Welding wire leaves a spool through a guide that must stay at a fixed place beside it, and this arm holds that guide on a robot. It is clamped flat under the spool's guard drum, whose radius is 108 mm, by three M6 screws on a 44 mm circle round the spool's axis; counted from the direction of the outlet, they stand at 58°, 178° and 298°. The middle of the wire coil lies 48.5 mm above the arm's underside, which rests on the spool holder's plate. The guide points at the spool's axis. Its flange is 26 × 54 mm with two M4 screws 42 mm apart, and a head of Ø22 reaches 8 mm toward the spool from the flange's seat. The wire's 2 m hose starts 50 mm outside that seat and tugs with up to 30 N in any direction. 300 arms are needed yearly.

The guide has to face the spool at the height of the coil, so the arm is a strip with its end turned up at a right angle. It is 5 mm S235, laser-cut, bent once, tapped and painted.

The strip is 60 mm wide. It ends 150 mm from the spool's axis, well outside the 108 mm drum, which leaves the wire room to come in at an angle. The upright end is 68 mm tall, with a Ø23 hole for the guide's head at 48 mm, level with the coil.

The worst tug bends the strip at its two front screws: 30 N × √(190² + 48²) mm = 5.9 N·m. Between and beside their holes 46.8 mm of width remain, so 46.8 × 5² / 6 = 195 mm³ see 30 MPa.

At 5 mm the sheet also gives seven turns to the M4 threads beside the hole, so the guide needs no nuts. Three Ø6.6 holes take the hub's screws.

The model, in OpenSCAD:

```openscad
// Outlet arm.

$fn = 96;
eps = 0.01;

CLEAR = 6.6;  // M6 clearance
HUB_PCD = 44;
HUB_START = 10;
OUTLET_T = 5;
OUTLET_WIDTH = 60;
OUTLET_LENGTH = 150;
OUTLET_TAB = 68;
OUTLET_EYE = 48;
OUTLET_TURN = 192;
OUTLET_TAP = 4;  // M4
OUTLET_TAP_SPAN = 42;
GUIDE_HEAD = 22;
OUTLET_HOLE = GUIDE_HEAD + 1;

t = OUTLET_T;
half = OUTLET_WIDTH / 2;

function polar(r, angle, at = [0, 0]) = at + r * [cos(angle), sin(angle)];

function arc(r, start, end, at, steps = $fn / 4) =
    [for (k = [0 : steps]) polar(r, start + (end - start) * k / steps, at)];

function ring(pcd, count, start = 0) =
    [for (k = [0 : count - 1]) polar(pcd / 2, start + 360 * k / count)];

// The bent strip, seen from the side; both bend radii share a centre.
module profile() {
    bend = [OUTLET_LENGTH - 2 * t, 2 * t];
    polygon(concat(
        [[-half, 0]],
        arc(2 * t, -90, 0, bend),
        [[OUTLET_LENGTH, OUTLET_TAB], [OUTLET_LENGTH - t, OUTLET_TAB]],
        arc(t, 0, -90, bend),
        [[-half, t]]
    ));
}

// A hole through the upright tab, at y across it and at the height of the eye.
module tab_hole(d, y = 0) {
    translate([OUTLET_LENGTH - t - eps, y, OUTLET_EYE])
        rotate([0, 90, 0])
            cylinder(d = d, h = t + 2 * eps);
}

difference() {
    rotate([90, 0, 0])
        linear_extrude(height = OUTLET_WIDTH, center = true)
            profile();

    for (spot = ring(HUB_PCD, 3, HUB_START - OUTLET_TURN))
        translate([spot[0], spot[1], -eps])
            cylinder(d = CLEAR, h = t + 2 * eps);

    tab_hole(OUTLET_HOLE);

    for (side = [-1, 1])
        tab_hole(OUTLET_TAP, side * OUTLET_TAP_SPAN / 2);
}
```
